- A journal for the swinging links of a small gripper.
- An M3 screw and lock nut clamp it hard against a spacer or washer, 6 to 7 mm across. The link must still turn freely.
- Link: 2.5 mm thick aluminium, with an eye reamed to 4.6 mm. It must neither wobble visibly nor come off over the end.
- The screw's head, 5.6 mm across, bears on the outer end.
- Load: up to 500 N across the journal, at the hub of a geared crank, when the gripper's servo stalls.
- Motion: 60 degrees back and forth, dry, indoors.
- Needed: 4,200 a year.

If the link ran on the screw, its thread would file the eye, and tightening the nut would lock the joint. This bush separates the two jobs: the screw clamps the bush, and the link runs on it.

The journal is 4.56 mm in diameter, for 0.04 mm of play in the eye. It is 2.7 mm long, so a 2.5 mm link keeps 0.2 mm of end play however tight the nut is. A flange 7 mm across and 0.5 mm thick keeps the link on and gives the screw's head a full seat. The 3.2 mm bore leaves a wall of 0.68 mm.

At stall, the pressure on the eye is 500 / (4.56 x 2.5) = 44 MPa.

Stainless 303 cuts freely and needs no plating, which would alter the fit. The bush is turned from bar in one chucking with the journal outward, so journal, bore and shoulder are true to each other, and then parted off behind the flange.

CAD program (CadQuery, mm):

```python
"""Pivot bush. Clamped by the pivot's screw, so that the screw isn't bent and the link runs clear of its thread; the flange's underside lies on z = 0."""

import cadquery as cq

M3_HOLE = 3.2
CLAW_T = 2.5
EYE_HOLE, PIVOT_PLAY, END_PLAY, BUSH_FLANGE, BUSH_FLANGE_T = 4.6, 0.04, 0.2, 7, 0.5  # the eyes are reamed
BUSH_D, BUSH_L = EYE_HOLE - PIVOT_PLAY, CLAW_T + END_PLAY

bush = (
    cq.Workplane("XY")
    .circle(BUSH_D / 2)
    .extrude(-BUSH_L)
    .faces(">Z")
    .workplane()
    .circle(BUSH_FLANGE / 2)
    .extrude(BUSH_FLANGE_T)
    .faces(">Z")
    .workplane()
    .hole(M3_HOLE)
)

result = bush
```
